- Keeps a colour camera dry at 300 m, 30 bar outside, on a head that tilts it. Weight counts, since the tilt drive carries it.
- Datum: the rear face, with z along the line of sight.
- Strap: 76 mm bore, 16 mm wide, round z = 82. It clamps the housing.
- Camera carrier: a cylinder 61.6 mm across and 129.5 mm long that stands on the floor and must end 1.5 mm short of the window.
- Window: glass, 70.8 mm across and 15 mm thick, sealed by an O-ring of 1.5 mm cord.
- A screwed ring with an M72 x 1 inner thread, 12 mm long, holds the window.
- Rear: one M12 x 1 socket with a 10 mm stud, under a plug 55 mm across.
- 20 a year.

The strap fixes the outside at 76 mm, and the floor, carrier and window gap make it 143 mm long. It is turned from 316 bar in two chuckings. Lip, bore and thread are cut in one, so the window sits square to the camera.

The bore is 62 mm at both ends, where it guides the carrier. Between them it opens to 72 mm. That removes about 110 cm³, or 0.9 kg, and leaves a 2 mm wall with 3.0 × 38 / 2 = 57 MPa.

The floor is 12 mm thick to take the socket's stud. Under pressure it bends to about 25 MPa, and roughly twice that at the hole's rim.

At the front a narrow lip, 64 to 66.5 mm across, carries the window. The O-ring lies round it in a step 1.15 mm deep. The sea therefore squeezes the ring until the glass rests on steel, and the screwed ring only has to hold the window at the surface.

CAD program (FreeCAD, mm):

```python
"""Zoom housing."""

import FreeCAD as App
import Part
from FreeCAD import Vector

LEAD = 0.5                      # lead-in chamfer
SEAL_GROOVE = {1.5: (2, 1.15), 2: (2.65, 1.55), 3: (4, 2.35)}        # O-ring cord: groove width and depth
PORT = 12
ZOOM = (76, 72, 62, 143, 15)
CAN_FLOOR = 12
CAN_WALL = 2
BEZEL_GRIP = 13
RIM_T, RIM_GAP = 3, 1.6                          # together the depth of the recess inside the lip; lamps of the same form hold their bulb's rim in it, here the carrier only passes through


def belly(d, thread, bore, length, window):
    """Behind its thread a housing is bored out to a thin wall, which 300 m load with 57 MPa at most"""
    return [(bore, length - 17), (d - 2 * CAN_WALL, length - 27), (d - 2 * CAN_WALL, CAN_FLOOR + 4), (bore, CAN_FLOOR + 4)]


def can(d, thread, bore, length, window):
    """A housing that is closed at the back but for its socket; the lip at the front carries the O-ring and the window."""
    step, lip, ledge = length - SEAL_GROOVE[1.5][1], thread - 5.5, length - RIM_GAP - RIM_T
    return [(PORT, 0), (d, 0, -1), (d, length - BEZEL_GRIP - 2, -LEAD), (thread - 1.5, length - BEZEL_GRIP - 2), (thread - 1.5, length - BEZEL_GRIP), (thread, length - BEZEL_GRIP),
            (thread, step, -0.6), (lip, step), (lip, length), (bore + 2, length), (bore + 2, ledge), (bore, ledge), *belly(d, thread, bore, length, window),
            (bore, CAN_FLOOR), (PORT, CAN_FLOOR)]


def outline(points):
    """The face inside the points, with their chamfers."""
    corners = []
    for before, here, after in zip([points[-1], *points[:-1]], points, [*points[1:], points[0]]):
        p = Vector(here[0], 0, here[1])
        if len(here) > 2:
            back = -here[2]
            a = (Vector(before[0], 0, before[1]) - p).normalize()
            b = (Vector(after[0], 0, after[1]) - p).normalize()
            corners += [p + a * back, p + b * back]
        else:
            corners.append(p)
    return Part.Face(Part.makePolygon([*corners, corners[0]]))


def half_section(profile):
    """What a turned piece is revolved from."""
    return outline([(p[0] / 2, *p[1:]) for p in profile])


profile = can(*ZOOM)

result = half_section(profile).revolve(Vector(0, 0, 0), Vector(0, 0, 1), 360)
Part.show(result)
```
